This is the upper skin of the shallow box frame in an uncrewed survey boat; 30 are needed a year, for use in salt spray. From its centre, x to port and y aft, it is held to four leg sockets by M3 studs at (±87.0, ±151.2), (±75.6, ±174.6), (±60.0, ±138.1) and (±48.6, ±161.5), and to the motor bracket by four more at (±18, 182) and (±52, 182), while the pod above takes M4 screws at (±72, -116), (±72, -40), (±72, 52), (±72, 112) and (±39.5, 170). The pod cover's skirt, 210 x 400 mm outside with 30 mm corners, must stand on it all round, a lug 5 mm wide rises past its stern edge from y = 197, sockets need a clear opening 64 mm wide from y = 100 to 173, and each leg brings 13 N m, shared with a lower skin 24 mm away.

Each leg's moment reaches this skin as a force in its own plane, 13 / 0.024 = about 540 N, so a thin sheet will do. I use 1.2 mm 5052-H32, laser-cut, with brushed edges and anodised against salt.

The outline is the skirt's own, 210 x 400 mm with 30 mm corners, so the cover has a flat stop all the way round. A notch 7 mm wide and 3.5 deep clears the lug. The opening for the sockets runs on forward to y = -170, and a wider one, 124 mm across, takes out the middle from -124 to 122. That saves weight and leaves 43 mm along each side for the pod's screws.

The 20 studs press into 3 mm holes. Ten 5.4 mm holes take M4 clinch nuts, because 1.2 mm of aluminium is too thin to hold a thread.

The part in FreeCAD (millimetres):

```python
"""Frame plate."""

import math
import FreeCAD as App
import Part
from FreeCAD import Vector

SIDES = (1, -1)  # port, starboard
CLINCH_HOLE = 5.4
FLOAT_X = 350
FOOT_Y = 294
LEG_RUN = 266
LEG_YAW = 26
LEG_FREE = 26
SOCKET_HOLES = [(x, y) for x in (7, 37) for y in (-13, 13)]
FRAME_T = 1.2
PLATE_WINDOWS = [(62, -124, 122), (32, -170, 173)]
PACK_Y = -78
TONGUE_HOLES = [(x, 182) for x in (-52, -18, 18, 52)]
POD_W = 150
POD_L = 340
RIM_R = 30
KEY_W = 5
RUNNER_Y = 38
POD_SCREW_X = 72
PACK_SCREWS = [(s * POD_SCREW_X, PACK_Y + e * RUNNER_Y) for s in SIDES for e in SIDES]
HEAT_SCREWS = [(s * x, y) for s in SIDES for x, y in ((POD_SCREW_X, 52), (POD_SCREW_X, 112), (39.5, 170))]


def window(half, y0, y1, radius=6):
    box = Part.makeBox(2 * half, y1 - y0, FRAME_T, Vector(-half, y0, 0))
    corners = [e for e in box.Edges if e.BoundBox.ZLength > FRAME_T / 2]
    return box.makeFillet(radius, corners)


def leg_place(s, e):
    """On the axis of a foot, with x toward the frame."""
    yaw = math.radians(LEG_YAW)
    angle = math.degrees(math.atan2(-e * math.sin(yaw), -s * math.cos(yaw)))
    return App.Placement(Vector(s * FLOAT_X, e * FOOT_Y, 0), App.Rotation(Vector(0, 0, 1), angle))


CORNERS = [(s, e) for s in SIDES for e in SIDES]
SOCKETS = [leg_place(s, e) * App.Placement(Vector(LEG_RUN + LEG_FREE, 0, 0), App.Rotation()) for s, e in CORNERS]
STUDS = [tuple(p.multVec(Vector(x, y, 0)))[:2] for p in SOCKETS for x, y in SOCKET_HOLES] + TONGUE_HOLES


def pod_outline(radius):
    return window(POD_W / 2 + radius, -POD_L / 2 - radius, POD_L / 2 + radius, radius)


plate = pod_outline(RIM_R)
plate = plate.cut(Part.makeBox(KEY_W + 2, 7, FRAME_T, Vector(-(KEY_W + 2) / 2, POD_L / 2 + RIM_R - 3.5, 0)))
for opening in PLATE_WINDOWS:
    plate = plate.cut(window(*opening))
for places, d in ((STUDS, 3), (PACK_SCREWS + HEAT_SCREWS, CLINCH_HOLE)):
    plate = plate.cut([Part.makeCylinder(d / 2, FRAME_T + 2, Vector(x, y, -1)) for x, y in places])

result = plate.removeSplitter()
Part.show(result)
```
